Guard for a bench grinder's left wheel. Datum: shaft axis; x to the operator, y up, z outward from the motor neck's end.

- Neck: 70 mm across, three M5 holes at radius 27 (90°, 210°, 330°). A 21 mm collar turns inside.
- Wheel: 150 × 16, middle at z 25, 3,450 rpm; it may burst. It is open from 59° above the shaft to 29 mm below.
- Motor-side face at z 6: M6 clinch nut (-4, 70), with a 7 mm peg swinging round it at radius 12, -58° to 10°; M5 clinch nut (19.9, 65.4); M5 stud (44, -62); 6 mm pins (-14, -62), (30, -62).
- Cover at z 43.3, on three 7 mm posts with M5 studs, radius 80 (71°, 198°, 328°).
- Lamp parts sit on a rim of radius 87.5. Tapping screws, 3.5 mm: 140° and 205°, z 25 ± 10; x 3, z 25 ± 10.5; x 14.5, z 25.

Quantity: 30,000 yearly.

A burst wheel calls for a tough shell without seams, so I draw the guard in one piece from 1.6 mm DC01 steel. This grade takes so shallow a draw, and a press suits the quantity. Holes and opening are cut after drawing, so they stay in place. Powder coating follows.

The middle is dished 6 mm toward the motor to meet the neck, with a 24 mm hole round the collar. The rim's corner is restruck to a 3.2 mm radius. That leaves the sheet flat out to radius 84.3, and the posts reach 83.5, so they stand square.

The rim ends at z 43, 0.3 mm short of the cover, which therefore seats on its posts and not on a trimmed edge. The arc for the peg is 7.6 mm wide, and its ends stop the peg. The opening bares 82° of a new wheel's rim.

CAD program (CadQuery, mm):

```python
"""Left guard. Here z = 0 is the flat sheet's motor-side face, 6 mm outward from the neck's end."""

from math import cos, degrees, radians, sin
import cadquery as cq

HOUSING_L = 102
NECK_H = 67
SHAFT_HOLE = 22
GUARD_SCREW_R, GUARD_SCREW_ANGLES = 27, (90, 210, 330)
WHEEL_X = 143
GUARD_R, GUARD_W, GUARD_T, SEAT_R, SEAT_DEPTH = 87.5, 37, 1.6, 37.5, 6
OPEN_ANGLE, OPEN_FLOOR, OPEN_R = 59, -29, 45.5
COVER_SCREW_R = 80
COVER_SCREW_ANGLES = (71, 198, 328)
GUARD_CORNER = 2 * GUARD_T  # restruck, so that the posts and their nuts stand on flat sheet
POST_HOLE = 5.2
CLINCH_HOLE = 6.4
DUCT_SCREW_ANGLES = (140, 205)
DUCT_SCREW_Z = 10
WELL_X = 3
WELL_Z = 10.5
WINDOW_SCREW_X = 14.5
DEFLECTOR_BASE = 12
REST_Y = -62
REST_STUD = 44
GUIDE_X = (-14, 30)
GUIDE_D = 6
PIVOT = (-4, 70)
ARM_RAISED, ARM_DROPPED, PEG_R, PEG_ANGLE, PEG_D, PEG_PLAY = 42, -26, 12, -32, 7, 0.3
BELL_X = HOUSING_L / 2
GUARD_X = BELL_X + NECK_H + SEAT_DEPTH


def polar(r, angle, about=(0, 0)):
    return about[0] + r * cos(radians(angle)), about[1] + r * sin(radians(angle))


def dished(points, radii, t):
    """A round pressing: its lower face runs outward through the points, with a radius at each corner."""
    body = cq.Workplane("XZ").polyline([*points, (0, points[-1][1])]).close().revolve(360, (0, 0, 0), (0, 1, 0))
    for (x, z), radius in zip(points[1:-1], radii):
        corner = body.edges("%CIRCLE").filter(lambda e: abs(e.radius() - x) < 0.01 and abs(e.Center().z - z) < 0.01)
        body = corner.fillet(radius)
    return body.faces(">Z").shell(-t)


def opening():
    """The gap in guard and cover through which the wheel is used."""
    depth = GUARD_W + 1
    return (
        cq.Workplane("XY")
        .polyline([(0, 0), (0, OPEN_FLOOR), (120, OPEN_FLOOR), (120, 100), polar(120, OPEN_ANGLE)])
        .close()
        .extrude(depth, both=True)
        .cut(cq.Workplane("XY").circle(OPEN_R).extrude(depth + 1, both=True))
    )


GUARD_SECTION, GUARD_RADII = [(0, -SEAT_DEPTH), (SEAT_R, -SEAT_DEPTH), (SEAT_R + SEAT_DEPTH, 0), (GUARD_R, 0)], [3 * GUARD_T, 2 * GUARD_T, GUARD_CORNER]


def peg_slot():
    """Arc in the guard that limits the shield arm's swing."""
    short = degrees(PEG_PLAY / PEG_R) - 0.2
    start, end = ARM_DROPPED + PEG_ANGLE + short, ARM_RAISED + PEG_ANGLE - short
    middle = (start + end) / 2
    r = PEG_D / 2 + PEG_PLAY
    return (
        cq.Workplane("XY")
        .moveTo(*polar(PEG_R + r, start, PIVOT))
        .threePointArc(polar(PEG_R + r, middle, PIVOT), polar(PEG_R + r, end, PIVOT))
        .threePointArc(polar(r, end + 90, polar(PEG_R, end, PIVOT)), polar(PEG_R - r, end, PIVOT))
        .threePointArc(polar(PEG_R - r, middle, PIVOT), polar(PEG_R - r, start, PIVOT))
        .threePointArc(polar(r, start - 90, polar(PEG_R, start, PIVOT)), polar(PEG_R + r, start, PIVOT))
        .close()
    )


COVER_SCREWS = [polar(COVER_SCREW_R, a) for a in COVER_SCREW_ANGLES]
TOP_SCREW = COVER_SCREWS[0]
DEFLECTOR_CLAMP = polar(-DEFLECTOR_BASE, OPEN_ANGLE, TOP_SCREW)
GUIDES = [(x, REST_Y) for x in GUIDE_X]
GUARD_HOLES = [(SHAFT_HOLE + 2, (0, 0)), (8.7, PIVOT), (5, (REST_STUD, REST_Y)), *[(GUIDE_D, place) for place in GUIDES], (CLINCH_HOLE, DEFLECTOR_CLAMP),
               *[(POST_HOLE, place) for place in COVER_SCREWS], *[(5.5, polar(GUARD_SCREW_R, a)) for a in GUARD_SCREW_ANGLES]]
BAND_HOLES = [*[(2.7, (*polar(GUARD_R, a), WHEEL_X - GUARD_X + z), (*polar(1, a), 0)) for a in DUCT_SCREW_ANGLES for z in (DUCT_SCREW_Z, -DUCT_SCREW_Z)],
              *[(2.7, (x, GUARD_R - 1, WHEEL_X - GUARD_X + z), (0, 1, 0)) for x, z in ((WELL_X, WELL_Z), (WELL_X, -WELL_Z), (WINDOW_SCREW_X, 0))]]


def make_left_guard():
    guard = dished([*GUARD_SECTION, (GUARD_R, GUARD_W)], GUARD_RADII, GUARD_T).cut(opening())
    holes = peg_slot()
    for d, place in GUARD_HOLES:
        holes = holes.moveTo(*place).circle(d / 2)
    guard = guard.cut(holes.extrude(SEAT_DEPTH + 1, both=True))
    for d, place, way in BAND_HOLES:
        guard = guard.cut(cq.Workplane(cq.Plane(origin=place, normal=way)).circle(d / 2).extrude(3, both=True))
    return guard


result = make_left_guard()
```
